Behind the waist of a powered exoskeleton, this coupling carries the electrical socket for a later arm module and protects it under a cap until then. With the datum at its centre on the mounting plane, M5 threads lie at (±16.5, 11) in a round post 100 mm across and at (±8.5, −18) in the pelvic band below it; the socket has an M12 x 1 thread, a flange of 16 mm and stands 8 mm above its seat, and the cap has an M52 x 1 thread reaching 6.5 mm below a 55 mm flange with a 2 mm rim. The module's weight is still open, the disc is handled indoors, and 50 are made a year.

Everything here is round except four screws, so I turn the disc from 6061, then drill the screw seats and thread the socket's hole on a mill. It is anodised.

The outside matches the post's 100 mm. The disc is 20 mm thick in the middle and slopes to an 11 mm rim with a chamfer, so clothing slides off. A recess of 56 mm, 2 mm deep, takes the cap's flange flush. Below it the M52 bore runs down to a floor 9 mm thick, which gives the socket its thread.

The screw heads have to vanish under that floor. Their seats are 5.2 mm deep and leave 3.8 mm of metal to clamp. The 9.5 mm seats reach 24.7 mm from the centre, inside the thread's core radius of about 25.5 mm. The four screws also tie post and band together across their joint.

The part in FreeCAD (millimetres):

```python
"""Lumbar disc."""

import FreeCAD as App
import Part
from FreeCAD import Vector

DISC_D = 100
DISC_RIM_T = 11
DISC_T = 20
CAP_D = 55
CAP_THREAD, CAP_DEPTH = 52, 11
DISC_SCREWS = [(-16.5, 11), (16.5, 11), (-8.5, -18), (8.5, -18)]
SOCKET_THREAD = 12
DISC_SCREW_SEAT = 3.8
METRIC = {2: (0.4, 2.4, 4.4), 3: (0.5, 3.4, 6.72), 4: (0.7, 4.5, 8.96), 5: (0.8, 5.5, 11.2), 6: (1, 6.6, 13.44)}


def turned(profile):
    """Revolves corners (r, z) about z."""
    points = [Vector(r, 0, z) for r, z in profile]
    face = Part.Face(Part.makePolygon(points + points[:1]))
    return face.revolve(Vector(0, 0, 0), Vector(0, 0, 1), 360)


def drilled(shape, z, points, diameter, depth):
    holes = [Part.makeCylinder(diameter / 2, depth, Vector(x, y, z - depth)) for x, y in points]
    return shape.cut(holes)


def lumbar_disc_profile():
    r, floor = DISC_D / 2, DISC_T - CAP_DEPTH
    return [(0, 0), (r - 1, 0), (r, 1), (r, DISC_RIM_T), (r - 3, DISC_RIM_T + 3), (CAP_D / 2 + 1, DISC_T), (CAP_D / 2 + 0.5, DISC_T),
            (CAP_D / 2 + 0.5, DISC_T - 2), (CAP_THREAD / 2, DISC_T - 2), (CAP_THREAD / 2, floor), (0, floor)]


disc = turned(lumbar_disc_profile())
floor = DISC_T - CAP_DEPTH
disc = drilled(disc, floor, DISC_SCREWS, 9.5, DISC_T - CAP_DEPTH - DISC_SCREW_SEAT)
disc = drilled(disc, floor, DISC_SCREWS, METRIC[5][1], DISC_T)
disc = drilled(disc, floor, [(0, 0)], SOCKET_THREAD, DISC_T)

result = disc.removeSplitter()
Part.show(result)
```
